Design the foremost cross member of a vehicle frame. It closes the frame between two slanting corner members and holds down two struts from the steering neck.

Positions are from the member's own middle, in mm.
- Corner members: 60 wide, 120 high, wall 4, leaving rearward at 38 degrees to this member. The centrelines meet 134.7 either side of the middle. Tops and outer faces are flush. Their sawn ends are open to this member, and 14 from each joint their outer wall has two 10 mm vent holes, 46 above and 46 below mid-height.
- Struts: 30 x 30 tube, standing on the top face 110 either side, 8 forward of the centreline. Each pulls up with 13 kN in a bump.
- A floor panel rests on the top face.
- After joining, the frame is dipped in molten zinc, which must run out again.
- Quantity: 25 a year.

The struts pull only 25 mm from the corner joints, so bending is small: 13 kN x 0.025 m = 0.33 kN·m. The joints settle the section instead. Tube 60 x 120 x 4 in S355 matches the corner members wall for wall and gives the struts a flat top to be welded to.

Both ends are sawn at 19 degrees, half the corner's angle. The front face is 290 mm long and the rear one 249 mm. The piece is symmetrical, so it cannot be fitted left for right. It does fit upside down, which would put its holes under the struts: they must face down when it is tacked.

Two 16 mm holes go through the bottom wall only, 110 mm either side of the middle. They let zinc run out at the lowest point and leave the top wall whole where the struts pull on it. The air above the zinc leaves through the open ends and the corner members' upper vent holes.

The model, in CadQuery:

```python
"""Nose tube."""

import math
import cadquery as cq


def tan(degrees):
    return math.tan(math.radians(degrees))


FRAME_TUBE = (60, 120, 4)
NOSE_HALF = 145
CORNER_ANGLE = 38
FRAME_W, FRAME_H = FRAME_TUBE[:2]
NOSE_MITRE = CORNER_ANGLE / 2
NOSE_END_X = NOSE_HALF - FRAME_W / 2 * tan(NOSE_MITRE)
PROP_X = 110


def tube(section, x0, x1, start=0, end=0):
    """A sawn length of hollow section along x. A mitre moves the cut by its tangent times y."""
    w, h, wall = section
    over = 2 * w
    length = x1 - x0 + 2 * over
    outside = cq.Workplane("XY").box(length, w, h).edges("|X").fillet(2 * wall)
    inside = cq.Workplane("XY").box(length, w - 2 * wall, h - 2 * wall).edges("|X").fillet(wall)
    sawn = (
        cq.Workplane("XY")
        .polyline([
            (x0 - w * tan(start), -w),
            (x1 - w * tan(end), -w),
            (x1 + w * tan(end), w),
            (x0 + w * tan(start), w),
        ])
        .close()
        .extrude(h, both=True)
    )
    return outside.cut(inside).translate(((x0 + x1) / 2, 0, 0)).intersect(sawn)


nose = tube(FRAME_TUBE, -NOSE_END_X, NOSE_END_X, NOSE_MITRE, -NOSE_MITRE)

# Holes through the bottom wall only
holes = (
    cq.Workplane("XY")
    .pushPoints([(-PROP_X, 0), (PROP_X, 0)])
    .circle(16 / 2)
    .extrude(-(FRAME_H / 2 + 1))
)

result = nose.cut(holes)
```
